- Holds a drive wheel on the end of its shaft, under one M5 cap screw with a locking patch.
- Datum: the hub's outer face round the bore. The bore is 14 mm, and its keyway is 5 mm wide and reaches 9.3 mm from the axis. The shaft ends 1 mm below this face.
- The rim stands 9 mm beyond the face, and washer and screw head (5 mm high) must stay inside it. Openings in the hub begin 29 mm from the axis.
- Load: 280 N pulling the wheel off when it scrubs sideways.
- Indoors; 100 a year.

A standard M5 washer is smaller than the bore and would drop onto the shaft's end. This one must rest on the hub and also shut the keyway, whose corner lies 9.6 mm from the axis. At 26 mm diameter it covers that corner by 3.4 mm and keeps the key in.

It bridges the bore, so it bends. With 280 N, a head of 8.5 mm and the hub's support outside 14 mm, 3.04 mm of steel sees about 20 MPa, against 235 at yield. The screw's own pull counts for more: 5,000 N, usual for M5, would bend the washer past yield. So the screw is tightened to about 2,000 N, which gives some 140 MPa, and its patch keeps it from working loose. With the screw head it stands 8 mm high, inside the 9 mm.

It is a flat ring with a 5.5 mm hole, laser-cut from S235 sheet, tumbled and zinc plated. It has no fit that the plating could spoil.

The model, in build123d:

```python
"""Shaft washer."""

from build123d import *

SHEET = 3.04
CLEAR = {3: 3.4, 4: 4.5, 5: 5.5, 6: 6.6, 8: 9, 10: 11}
WASHER_D = 26
BASE = (Align.CENTER, Align.CENTER, Align.MIN)


def disc(d, z0, z1, points=((0, 0),), mode=Mode.ADD):
    with Locations(*[(x, y, z0) for x, y in points]):
        Cylinder(d / 2, z1 - z0, align=BASE, mode=mode)


def holes(d, points):
    with Locations(*points):
        Hole(d / 2)


d = WASHER_D
bore = CLEAR[5]
thick = SHEET

with BuildPart() as part:
    disc(d, 0, thick)
    holes(bore, [(0, 0)])

result = part.part
```
